A battery tray slides out of its round pressure housing together with the end cap. This foot joins tray and cap.

Datum: housing axis and the cap's inner face; z into the housing.

- Housing bore 216 mm, to be passed freely.
- Cap: M5 threads 28 mm either side at 85 mm below the axis, and 38 mm either side at 70 mm below.
- Tray: 150 mm wide, underside 62 mm below the axis, with M4 clearance holes 52 mm either side at z = 10 and 50.
- A leak probe, 16 mm wide, is held by an M3 screw 100 mm below the axis and faces into the housing.
- Drawn out and held by the cap alone, the loaded tray weighs 15 kg with its centre at z = 275: 40 N m.
- It should lead heat to the cap. Dry air; five a year.

The hard case is the tray hanging from the cap. With a plain 20 mm foot and one row of screws, the tray would pivot on the foot's edge, only 10 mm from the screws, and pull each with nearly 2 kN.

So two arms run 70 mm out under the tray. It now pivots at their tips with 15 × 9.81 × 0.205 = 30 N m, and the rear screws see about 225 N each. Towards the cap, four M5 screws through the 20 mm back plate share the 40 N m, with about 420 N in the upper ones.

The arms are 29 mm wide at the top, with a 92 mm gap between them. The gap leaves room for the M5 heads, the probe and a key. The underside is an arc of 105.5 mm radius, 2.5 mm clear of the bore.

I mill it in one piece from 6061-T6, which carries heat well and holds the M4 threads, 11 mm deep.

The part in CadQuery (millimetres):

```python
"""Battery rack foot."""

import cadquery as cq

PITCH = {3: 0.5, 4: 0.7, 5: 0.8, 6: 1, 8: 1.25, 12.7: 1.27, 16: 2, 20: 1.5}
CORE = {3: 2.5, 4: 3.3, 5: 4.2, 6: 5, 8: 6.8, 12.7: 11.5, 20: 18.5}
CLEAR = {3: 3.4, 4: 4.5, 5: 5.5, 6: 6.6, 8: 9, 16: 16.5}
TUBE_R = 120
TUBE_BORE_R = 108
TRAY_Z = -62
TRAY_W = 150
TRAY_BOLT_Y = 52
RACK_T, RACK_BOLT, RACK_PLAY = 20, (28, -85), 2.5
ROOT_L, ROOT_GAP, ROOT_ROWS, ROOT_BOLT = 70, 92, (RACK_T / 2, 50), (38, -70)  # the battery's rack foot has two arms under the tray
PROBE_Z = -100
BOTH = (-1, 1)


def tap(piece, face, points, d, depth):
    """A blind thread on a core hole that is three pitches deeper."""
    piece = piece.copyWorkplane(face).pushPoints(points).hole(d, depth)
    return piece.copyWorkplane(face).pushPoints(points).hole(CORE[d], depth + 3 * PITCH[d])


RACK_BOLTS, ROOT_BOLTS = ([(s * y, z) for s in BOTH] for y, z in (RACK_BOLT, ROOT_BOLT))


def rack_foot(length, bolts, rows):
    """Holds the tray to the aft cap, and carries its heat there."""
    top = cq.Workplane("XY", origin=(0, 0, RACK_T))
    tray = cq.Workplane("ZX", origin=(0, TRAY_Z, 0))

    below_tray = (
        cq.Workplane("XY", origin=(0, TRAY_Z - TUBE_R, 0))
        .box(TRAY_W, TUBE_R, length, centered=(True, False, False))
    )
    piece = cq.Workplane("XY").circle(TUBE_BORE_R - RACK_PLAY).extrude(length).intersect(below_tray)
    if length > RACK_T:
        gap = (
            cq.Workplane("XY", origin=(0, 0, RACK_T))
            .box(ROOT_GAP, 2 * TUBE_R, length, centered=(True, True, False))
        )
        piece = piece.cut(gap)

    piece = piece.copyWorkplane(top).pushPoints(bolts).hole(CLEAR[5], RACK_T)
    piece = tap(piece, top, [(0, PROBE_Z)], 3, 9)
    return tap(piece, tray, [(z, s * TRAY_BOLT_Y) for z in rows for s in BOTH], 4, 11)


def make_battery_rack_foot():
    """With the rack drawn out and held by its cap alone, arms and two rows of screws carry the loaded tray, 40 N m."""
    return rack_foot(ROOT_L, RACK_BOLTS + ROOT_BOLTS, ROOT_ROWS)


result = make_battery_rack_foot()
```
